- Carries one end of a bait door that hangs under a boat's tunnel roof. One block serves at either end of either door.
- Datum: the hinge axis, at the block's face towards the door.
- The roof is 7 mm above the axis. Pilot holes for 2.9 mm tapping screws lie straight above it, at 10.5 and 19.5 mm from the datum.
- A 3 mm steel pin turns in the block. It is put in from the door's side, and its far end must stay within reach from below.
- Load up to 45 N across the pin; 80 degrees of swing.
- A keel wall runs 4.7 mm beside the axis. With the door open, its link, 5.5 mm thick, passes 15 mm from the axis, slanting below it on the other side.
- Under water at times, with sand and bait; no greasing.
- 8,000 a year.

A steel pin that turns wet, gritty and ungreased wants acetal round it: it slides well and hardly swells. Moulding makes the eye and the screw foot in one shot.

The eye is a wall 4 mm thick with a 3.2 mm hole, so 45 N presses with 45 / (3 x 4) = 3.8 MPa. Behind it the block is open for about 20 mm, right across and downwards, so the pin's end can be secured and both screws driven from below. A foot 2.5 mm thick lies against the roof, and an end wall stiffens it. The block is 8 mm wide at the roof, which clears the keel by 0.7 mm, and ends 9 mm under the axis, about 4 mm short of the link. It is symmetrical about the hinge line, so the same block turns round to suit all four places.

The part in FreeCAD (millimetres):

```python
"""Hinge block. Screwed under the tunnel roof; its origin is on the hinge, and y points away from the door."""

import math
import FreeCAD as App
import Part
from FreeCAD import Vector

WALL = 2.5
RIB_DRAFT = 0.6
ROOF = 121
HINGE = (39, 114)
BLOCK_EYE = 4
JOINT_PIN_D = 3
BLOCK_WIDTH, BLOCK_LENGTH, BLOCK_FOOT, BLOCK_BOTTOM, BLOCK_SCREWS = 8, 27, 2.5, 105, (10.5, 19.5)


def tan(degrees):
    return math.tan(math.radians(degrees))


def oblong(xs, ys, z, grow=0):
    (x0, x1), (y0, y1) = xs, ys
    return Part.makePolygon([
        Vector(x0 - grow, y0 - grow, z),
        Vector(x1 + grow, y0 - grow, z),
        Vector(x1 + grow, y1 + grow, z),
        Vector(x0 - grow, y1 + grow, z),
        Vector(x0 - grow, y0 - grow, z),
    ])


def pad(xs, ys, z0, z1, draft=RIB_DRAFT, grow=0):
    """A drafted block that has its named size at z1 and widens toward z0."""
    return Part.makeLoft([oblong(xs, ys, z0, grow + abs(z1 - z0) * tan(draft)), oblong(xs, ys, z1, grow)], True, True)


def rod(x, z, y0, y1, d):
    """A cylinder along the boat."""
    return Part.makeCylinder(d / 2, abs(y1 - y0), Vector(x, min(y0, y1), z), Vector(0, 1, 0))


def edges_at(shape, z):
    return [e for e in shape.Edges if all(abs(v.Z - z) < 1e-3 for v in e.Vertexes)]


JOINT_HOLE = JOINT_PIN_D + 0.2

top, bottom, half = ROOF - HINGE[1], BLOCK_BOTTOM - HINGE[1], BLOCK_WIDTH / 2
block = pad((-half, half), (0, BLOCK_LENGTH), top, bottom, grow=(bottom - top) * tan(RIB_DRAFT))
block = block.makeFillet(1.5, [e for e in edges_at(block, bottom) if e.Length > BLOCK_WIDTH])
block = block.cut(pad((-BLOCK_WIDTH, BLOCK_WIDTH), (BLOCK_EYE, BLOCK_LENGTH - WALL), bottom - 1, top - BLOCK_FOOT))
block = block.cut(rod(0, 0, -1, BLOCK_EYE + 1, JOINT_HOLE))
for y in BLOCK_SCREWS:
    block = block.cut(Part.makeCylinder(3.2 / 2, BLOCK_FOOT + 2, Vector(0, y, top - BLOCK_FOOT - 1)))

result = block
Part.show(result)
```
